Floor of a wheeled terminal cabinet. Datum: middle of its underside; x right, y rearward, z up. Sizes in mm.

- Walls: side walls' inner faces at x ±248.5; front wall's at y -218.5. A removable back bears at y +218.5, held by four M6 screws at x ±75 and ±215, z 18.
- Axle brackets below: M8 bolts at x ±230, y ±134 and ±170.
- Battery, 14 kg, in the middle: M6 rods at (0, ±102); 9 mm gas hose at (-50, 102.5).
- Charger: M5 studs at x 148 and 208, y ±98.
- Two wall ribs, 76 wide at x ±177, end at z 26.
- A sealing ring stands across the floor, its rear face at y 196. Water on both sides of it must drain.
- Loads: the cabinet's 860 N through the axle bolts; 3 g jolts from the battery.
- Wet, with fertiliser. 60 a year.

This floor is both a structural plate and a wet tray, so I fold it as a pan with four 30 mm rims. The rims stiffen it, give the walls a face to weld to, and carry the back's screws.

Material is 304, 2.5 mm thick, because the axle bolts and the battery rods all pull on it. It is laser-cut, so every hole comes from one setting, and then folded with relieved corners. Each relief leaves an opening 5.5 mm square in the floor and a 0.5 mm gap between the rims above it, through which the tray would leak, so I fill all four corners with sealant once the pan is welded in. It goes in against tape below and behind, and so ends flush: the axle brackets and the back must still seat there.

The pan is 496 mm wide, 0.5 mm a side inside the walls, and 437 mm deep, so its rear rim meets the back directly. Four 8.7 mm holes in that rim take M6 clinch nuts; two more take the battery rods.

Notches 4 mm deep and 77 mm wide in the front rim receive the wall ribs and place them for welding.

Four 12 mm holes near the corners take drains. Two 6 mm holes at y 203 empty the gutter behind the sealing ring.

The model, in CadQuery:

```python
"""Floor pan. It is welded in with its underside and the walls' lower edges all on the table."""

import cadquery as cq

SHEET = 1.5
CORNER_GAP = 0.5  # between the flanges of a pan
FIT = 0.5  # a side, between folded pieces that nest
CLEAR = {3: 3.4, 4: 4.5, 5: 5.5, 6: 6.6, 8: 9}  # clearance holes by thread
CLINCH = {4: (5.4, 7.9, 2), 6: (8.7, 11, 4)}  # clinch nuts: hole, body, height
WHEEL_R = 190
WHEELBASE = 430
AXLE_D = 20
BRACKET_W = 40
BRACKET_T = 4
BRACKET_BOLTS = (45, 81)  # from the axle
WIDTH = 500
DEPTH = 440
BASE_Z = WHEEL_R + AXLE_D / 2 + BRACKET_T
BRACKET_X = (WIDTH - BRACKET_W) / 2
INSIDE = WIDTH / 2 - SHEET
FLOOR_T, FLOOR_R, FLOOR_RIM = 2.5, 3, 30
DRAIN_D = 12
DRAIN_X = 170
DRAIN_Y = 180
HAT_W = 76
HAT_NOTCH = 4  # depth of the notches in the front rim, in which the wall ribs stand
FRONT_HAT_X = 177
WEEP_D, WEEP_X, WEEP_IN = 6, 145, 17  # they drain the gutter between the sealing ring and the floor's rear rim
SKIRT_SCREW_X, SKIRT_SCREW_Z = (-215, -75, 75, 215), 222
BATTERY_W = 165
GAS_AT = (BATTERY_W / 2 + 20, 50)
HOSE_HOLE = 14
ROD_X = 102
CHARGER_X = 178
CHARGER_STUDS = (60, 196)
SIDES = (-1, 1)


def corners(width, height):
    return [(sx * width / 2, sy * height / 2) for sx in SIDES for sy in SIDES]


def across(x, y):
    """The battery stands with its posts to the front."""
    return (-y, x)


AXLE_BOLTS = [(x, s * (WHEELBASE / 2 - y)) for x in (-BRACKET_X, BRACKET_X) for s in SIDES for y in BRACKET_BOLTS]  # from the floor's middle


def channel(plane, width, height, length, t, r):
    """A bent sheet with two flanges, its underside on z = 0."""
    x, bend = width / 2, r + t
    return (
        cq.Workplane(plane)
        .moveTo(-x, height)
        .lineTo(-x, bend)
        .tangentArcPoint((bend, -bend))
        .lineTo(x - bend, 0)
        .tangentArcPoint((bend, bend))
        .lineTo(x, height)
        .lineTo(x - t, height)
        .lineTo(x - t, bend)
        .tangentArcPoint((-r, -r))
        .lineTo(-x + bend, t)
        .tangentArcPoint((-r, r))
        .lineTo(-x + t, height)
        .close()
        .extrude(length / 2, both=True)
    )


def pan(width, length, height, t, r):
    """A tray with four flanges and relieved corners, its underside on z = 0."""
    tray = cq.Workplane("XY")
    for plane, span, along in (("XZ", width, length), ("YZ", length, width)):
        flanges = (
            cq.Workplane(plane)
            .pushPoints([(s * (span - t) / 2, (height + r + t) / 2) for s in SIDES])
            .rect(t, height - r - t)
            .extrude(along / 2 - t - CORNER_GAP, both=True)
        )
        tray = tray.union(channel(plane, span, height, along - 2 * (r + t), t, r)).union(flanges)
    return tray


floor = (
    pan(2 * (INSIDE - FIT), DEPTH - 2 * SHEET, FLOOR_RIM, FLOOR_T, FLOOR_R)  # its corners are filled flush with sealant after welding
    .pushPoints(AXLE_BOLTS)
    .circle(CLEAR[8] / 2)
    .cutBlind(FLOOR_T)
    .pushPoints(corners(2 * DRAIN_X, 2 * DRAIN_Y))
    .circle(DRAIN_D / 2)
    .cutBlind(FLOOR_T)
    .pushPoints([(s * WEEP_X, DEPTH / 2 - WEEP_IN) for s in SIDES])
    .circle(WEEP_D / 2)
    .cutBlind(FLOOR_T)
    .pushPoints([across(s * ROD_X, 0) for s in SIDES])
    .circle(CLINCH[6][0] / 2)
    .cutBlind(FLOOR_T)
    .pushPoints([across(*GAS_AT)])
    .circle(HOSE_HOLE / 2)
    .cutBlind(FLOOR_T)
    .pushPoints([(CHARGER_X + x, y) for x, y in corners(*CHARGER_STUDS)])
    .circle(5 / 2)  # M5 clinch studs
    .cutBlind(FLOOR_T)
)

skirt_holes = (
    cq.Workplane("XZ")
    .pushPoints([(x, SKIRT_SCREW_Z - BASE_Z) for x in SKIRT_SCREW_X])
    .circle(CLINCH[6][0] / 2)
    .extrude(-DEPTH)
)
hat_notches = (
    cq.Workplane("XZ")
    .pushPoints([(s * FRONT_HAT_X, FLOOR_RIM) for s in SIDES])
    .rect(HAT_W + 2 * FIT, 2 * HAT_NOTCH)
    .extrude(DEPTH)
)

result = floor.cut(skirt_holes).cut(hat_notches)
```
